Anyone who releases all four pins of this wall rack's swinging gate can pull it out of its frame with 68 kg on it, so the frame has to carry a warning. It belongs on the inner face of the upright's powder-coated side flange, which is 4 mm thick and flat for 45 mm from its front edge to the start of a bend, and it should catch the eye from straight in front, where only the flange's edge shows. Each rack takes four, 6,000 a year, and they stay on for its life in a dry room.

From the front a viewer sees only 4 mm of steel edge, so the label wraps round it: 45 mm lies on the flange's inner face and 4 mm covers the edge as a yellow strip. The 45 uses the whole flat and stops where the bend begins, because film that runs into a curve lifts.

It is 98 mm long, in self-adhesive PET film of 0.2 mm. Film this stiff springs back from a sharp fold, and the 4 mm strip alone would not hold it down for the rack's life. The outline is a plain rectangle, so a steel-rule die cuts it; the die also needs a creasing rule 4 mm from one long edge, and the label is folded past square along that crease before it is stuck on. The piece is drawn blank; the text still has to be set.

The part in FreeCAD (millimetres):

```python
"""Label. Blank warning label; origin at the inner front edge of the upright's side flange."""

import FreeCAD as App
import Part
from FreeCAD import Vector

T = 4
SIDE_FLANGE = 53
LABEL_L = 98
LABEL_T = 0.2


def edge_at(shape, point):
    return min(shape.Edges, key=lambda e: e.CenterOfMass.distanceToPoint(point))


profile = Part.makePolygon(
    [
        Vector(x, y, -LABEL_L / 2)
        for x, y in [
            (0, 0),
            (0, SIDE_FLANGE - 2 * T),
            (-LABEL_T, SIDE_FLANGE - 2 * T),
            (-LABEL_T, -LABEL_T),
            (T, -LABEL_T),
            (T, 0),
            (0, 0),
        ]
    ]
)
label = Part.Face(profile).extrude(Vector(0, 0, LABEL_L))

# Inner and outer radius of the bend
label = label.makeFillet(LABEL_T, [edge_at(label, Vector(0, 0, 0))])
label = label.makeFillet(2 * LABEL_T, [edge_at(label, Vector(-LABEL_T, -LABEL_T, 0))])

result = label
Part.show(result)
```
